- Closes the open side of a robot arm's shoulder joint, over screws and leads, and comes off for service.
- Datum: the ledge on which it lies at z = 0, z outward; mm.
- The ledge is the bottom of a round recess, 72.4 across and about 0.6 deep at its rim, in a cast aluminium link. It is only about 3 wide; inside it a chamber of 66 goes down to z = -12.
- The chamber's floor is an aluminium web, 3.5 thick. Twelve flush screw heads, 6.7 across, lie in it on a 52 circle, and leads leave through a 20 hole in the middle.
- The leads need the chamber's middle free.
- Load: knocks against shelves and hands. No sharp edge may stand out.
- 200 a year.

The ledge is too narrow for screws, so I fix the cap to the web 12 mm below. Two legs, 6.6 mm thick and 58 mm apart, stand down from the dome to the web, and an M2 × 16 screw runs through each. They pass between the flush screw heads and leave the middle to the leads. As the legs stand on metal, tightening the screws cannot pull the dome in.

The dome is 72 mm across, 4 mm high in the middle and, before rounding, 1.5 mm at its edge. A plain edge would stand about 0.9 mm above the recess's rim as a sharp corner of about 98°, which the brief forbids where hands knock against it. So I round it to a radius of 1 mm. The rounding starts about 0.6 mm above the ledge, level with the rim, so little can catch on it. A short collar enters the chamber with 0.2 mm of play and centres the cap.

A shell 1.6 mm thick at its crown, with long thin legs, prints well in PA12 powder without a mould. It is painted black.

The part in CadQuery (millimetres):

```python
"""Joint cap L."""

import math
import cadquery as cq

SIDES = (-1, 1)
SCREW_D = 2
CLEARANCE = 2.4
SUNK_HEAD_RATIO = 2.24
LEAD = 0.4  # lead-in chamfer

RING_START = 11.5
LARGE_D = 72
WEB_T = 3.5
CAP_EDGE, CAP_CROWN, CAP_LEDGE = 1.5, 4, 3
CAP_ROUND = 1  # radius of the dome's outer edge, where hands knock against it

SPLIT = 19  # y of the pitch joint's parting
OUTPUT = SPLIT + RING_START  # y of the pitch module's output face
CAP_SEAT = 49 - 3


def dome_middle(crown, r, edge):
    """A point halfway out on the arc that leaves the axis level at crown and ends at (r, edge)."""
    drop = crown - edge
    radius = (r**2 + drop**2) / (2 * drop)
    return (r / 2, crown - radius + math.sqrt(radius**2 - (r / 2) ** 2))


def make_joint_cap():
    """A black dome over an ear's screws and leads; z = 0 is its seat."""
    r = LARGE_D / 2
    skirt = r - CAP_LEDGE - 0.2
    inner = skirt - 1.5
    cap = (
        cq.Workplane("XZ")
        .moveTo(0, CAP_CROWN)
        .threePointArc(dome_middle(CAP_CROWN, r, CAP_EDGE), (r, CAP_EDGE))
        .lineTo(r, 0)
        .lineTo(skirt, 0)
        .lineTo(skirt, -1)
        .lineTo(skirt - LEAD, -1.5)
        .lineTo(inner, -1.5)
        .lineTo(inner, 0.6)
        .threePointArc(dome_middle(CAP_CROWN - 1.6, inner, 0.6), (0, CAP_CROWN - 1.6))
        .close()
        .revolve(360, (0, 0, 0), (0, 1, 0))
        .edges(cq.selectors.BoxSelector((-1, -1, CAP_EDGE - 0.1), (1, 1, CAP_EDGE + 0.1)))
        .fillet(CAP_ROUND)
    )

    # screw posts
    places = [(s * (r - 7), 0) for s in SIDES]
    floor = OUTPUT + WEB_T - CAP_SEAT
    posts = (
        cq.Workplane("XY", origin=(0, 0, floor))
        .pushPoints(places)
        .circle(6.6 / 2)
        .extrude(CAP_EDGE + 0.4 - floor)
    )
    cap = cap.union(posts)

    # clearance holes over the grip, with countersinks
    length = 2 * math.floor((CAP_SEAT + CAP_EDGE - OUTPUT - 0.3) / 2)
    seat = OUTPUT + 0.3 + length - CAP_SEAT
    grip = length + 0.3 - WEB_T
    head = SUNK_HEAD_RATIO * SCREW_D
    hole = (
        cq.Workplane("XZ")
        .polyline([
            (0, -grip - 0.3),
            (CLEARANCE / 2, -grip - 0.3),
            (CLEARANCE / 2, (CLEARANCE - head) / 2),
            ((head + 0.2) / 2, 0.1),
            ((head + 0.2) / 2, CAP_CROWN),
            (0, CAP_CROWN),
        ])
        .close()
        .revolve(360, (0, 0, 0), (0, 1, 0))
    )
    for x, y in places:
        cap = cap.cut(hole.translate((x, y, seat)))
    return cap


result = make_joint_cap()
```
